This part carries a camera and a marking laser on an outdoor vehicle and tilts between two uprights whose inner faces are 118 mm apart; one is needed a year. From the tilt axis at mid-width (x right), a driven hub ends at x = −50 with a 16 × 12 mm boss, out of which the drive's 8 mm shaft stands by 1 mm, and three M3 screws on a 24 mm circle. At x = 58 a bush flange guides an 8 mm shoulder screw with 11 mm of M6 thread. A fixed 4 mm pin, 18 mm below the axis, reaches in to x = 47 and must stop the tilt at −23° and +48°; a Hall switch at x = −52, 23 mm below the axis, must meet a 6 × 3 mm magnet at −20°. The camera is 36 × 26 × 26 mm with a Ø18 × 15 mm lens in front, two M3 threads 24 mm apart in its back and a Ø10 mm plug below, 12 mm from the back; the laser is Ø12 × 36 mm, and both look forward. The drive gives up to 2.7 N m, and 0.2 kg may be added. Nothing else stands within 70 mm of the axis.

Bores enter this block from the front, back, underside and both sides. Printing it in PA12 powder needs no supports in any of them, and one head pays for no mould.

The body is 100 mm wide, 44 mm deep and 48 mm high. Its left face bolts to the hub: a 16.3 mm bore takes the boss, and three brass inserts carry the drive, 2.7 / (3 × 0.012) = 75 N each. On the right, a Ø26 mm trunnion reaches to x = 57.7, 0.3 mm short of the bush, and holds an M6 insert.

The camera sits in a central notch 40 mm wide, open at the front and with a hole for its plug below; an 8 mm back wall takes its screws. Its axis is 8 mm under the tilt axis. The lug above its right side ends 5 mm behind the lens's front, so it keeps no sun off the glass; it serves nothing else and should be left out. The laser lies parallel in a 12.3 mm bore on the right, held by a set screw from beneath.

An arc slot 5 mm wide and 4 mm deep round the trunnion takes the stop pin, which enters by 3 mm. The magnet's pocket is in the left face.

The model, in FreeCAD:

```python
"""Turret head."""

import math
import FreeCAD as App
import Part
from FreeCAD import Vector


def polar(radius, angle):
    return radius * math.cos(math.radians(angle)), radius * math.sin(math.radians(angle))


def both(size):
    return -size, size


def circle_of(diameter, count=4, first=45):
    return [polar(diameter / 2, first + 360 * k / count) for k in range(count)]


X, Y, Z = Vector(1, 0, 0), Vector(0, 1, 0), Vector(0, 0, 1)
CLEAR = {3: 3.4, 4: 4.5, 5: 5.5, 6: 6.6}
DOWEL_D = 4
BUSH_FLANGE = 1
TILT_RANGE = (-23, 48)
OVERRUN = 3
TILT_HOME = TILT_RANGE[0] + OVERRUN
MAGNET = (6, 3)
TILT_STOP_R, TILT_SLOT, TILT_SWITCH_R = 18, (5, 4), 23  # pin and switch stand straight below the axis
YOKE_X = 63
YOKE_T = 8
HEAD_W, HEAD_BACK, HEAD_FRONT, HEAD_BOTTOM, HEAD_TOP, HEAD_NOTCH = 100, -20, 24, -28, 20, 40
TILT_HUB_PCD = 24
TILT_HUB_BOSS = (16, 12)
CAMERA, CAMERA_AT, CAMERA_SCREWS = (36, 26, 26), (-12, -8), both(12)
LASER_D, LASER_L, LASER_AT = 12, 36, (35, -16)
INSERT, TRUNNION_INSERT = (4, 4), (8, 12.7)  # hole, length


def bore(d, depth, start, direction):
    return Part.makeCylinder(d / 2, depth, start, direction)


def stop_slot(x, radius, pin_angle, limits, width):
    """An arc slot whose ends meet a fixed pin when the slot has turned to these limits."""
    spare = math.degrees((width - DOWEL_D) / 2 / radius)
    first, last = pin_angle - limits[1] + spare, pin_angle - limits[0] - spare
    middle = (first + last) / 2
    inner, outer = radius - width / 2, radius + width / 2

    def point(r, angle):
        return Vector(x, *polar(r, angle))

    first_tip = point(radius, first) + Vector(0, *polar(width / 2, first - 90))
    last_tip = point(radius, last) + Vector(0, *polar(width / 2, last + 90))
    arcs = [
        Part.Arc(point(outer, first), point(outer, middle), point(outer, last)),
        Part.Arc(point(outer, last), last_tip, point(inner, last)),
        Part.Arc(point(inner, last), point(inner, middle), point(inner, first)),
        Part.Arc(point(inner, first), first_tip, point(outer, first)),
    ]
    return Part.Face(Part.Wire([arc.toShape() for arc in arcs]))


TILT_HUB_SCREWS = circle_of(TILT_HUB_PCD, 3, 60)
HUB_FACE = Vector(-HEAD_W / 2, 0, 0)
TRUNNION = YOKE_X - YOKE_T / 2 - BUSH_FLANGE - 0.3
TILT_MAGNET = Vector(-HEAD_W / 2, *polar(TILT_SWITCH_R, -90 - TILT_HOME))
LASER_CLAMP = Vector(LASER_AT[0], 10, HEAD_BOTTOM)


def make_turret_head():
    depth, floor = HEAD_FRONT - HEAD_BACK, CAMERA_AT[1] - CAMERA[2] / 2
    head = Part.makeBox(HEAD_W, depth, HEAD_TOP - HEAD_BOTTOM, Vector(-HEAD_W / 2, HEAD_BACK, HEAD_BOTTOM))
    head = head.makeFillet(3, [e for e in head.Edges if e.BoundBox.YLength > depth / 2])
    notch_h = 2 * HEAD_TOP - 4
    head = head.cut(Part.makeBox(HEAD_NOTCH, depth, notch_h, Vector(-HEAD_NOTCH / 2, HEAD_BACK, HEAD_TOP - notch_h / 2)))
    head = head.cut(Part.makeBox(HEAD_NOTCH, depth, CAMERA[2], Vector(-HEAD_NOTCH / 2, CAMERA_AT[0], floor)))

    # lug over the camera's right side; it ends 5 mm behind the lens's front and does not shade it
    lug = Part.makeBox(16, 18, 9, Vector(HEAD_NOTCH / 2 - 16, HEAD_FRONT - 18, HEAD_TOP - 9))
    head = head.fuse(lug).removeSplitter()
    trunnion = Part.makeCylinder(13, TRUNNION - HEAD_W / 2, Vector(HEAD_W / 2, 0, 0), X)
    head = head.fuse(trunnion).removeSplitter()

    cuts = [bore(TRUNNION_INSERT[0], TRUNNION_INSERT[1] + 1.3, Vector(TRUNNION, 0, 0), -X)]
    cuts.append(stop_slot(HEAD_W / 2, TILT_STOP_R, -90, TILT_RANGE, TILT_SLOT[0]).extrude(Vector(-TILT_SLOT[1], 0, 0)))
    cuts.append(bore(MAGNET[0] + 0.3, MAGNET[1], TILT_MAGNET, X))

    cuts.append(bore(TILT_HUB_BOSS[0] + 0.3, TILT_HUB_BOSS[1] + 3, HUB_FACE, X))
    for y, z in TILT_HUB_SCREWS:
        cuts.append(bore(INSERT[0], INSERT[1] + 2, HUB_FACE + Vector(0, -y, -z), X))

    laser = Vector(LASER_AT[0], HEAD_FRONT, LASER_AT[1])
    cuts.append(bore(LASER_D + 0.3, LASER_L, laser, -Y))
    cuts.append(bore(5, depth, laser, -Y))
    cuts.append(bore(INSERT[0], INSERT[1], LASER_CLAMP, Z))
    cuts.append(bore(CLEAR[3], 9, LASER_CLAMP, Z))

    for x in CAMERA_SCREWS:
        screw = Vector(x, HEAD_BACK, CAMERA_AT[1])
        cuts.append(bore(CLEAR[3], 9, screw, Y))
        cuts.append(bore(6.2, 3, screw, Y))
    cuts.append(bore(11, 10, Vector(0, 0, floor), -Z))  # for the camera's plug

    for tool in cuts:
        head = head.cut(tool)
    return head.removeSplitter()


result = make_turret_head()
Part.show(result)
```
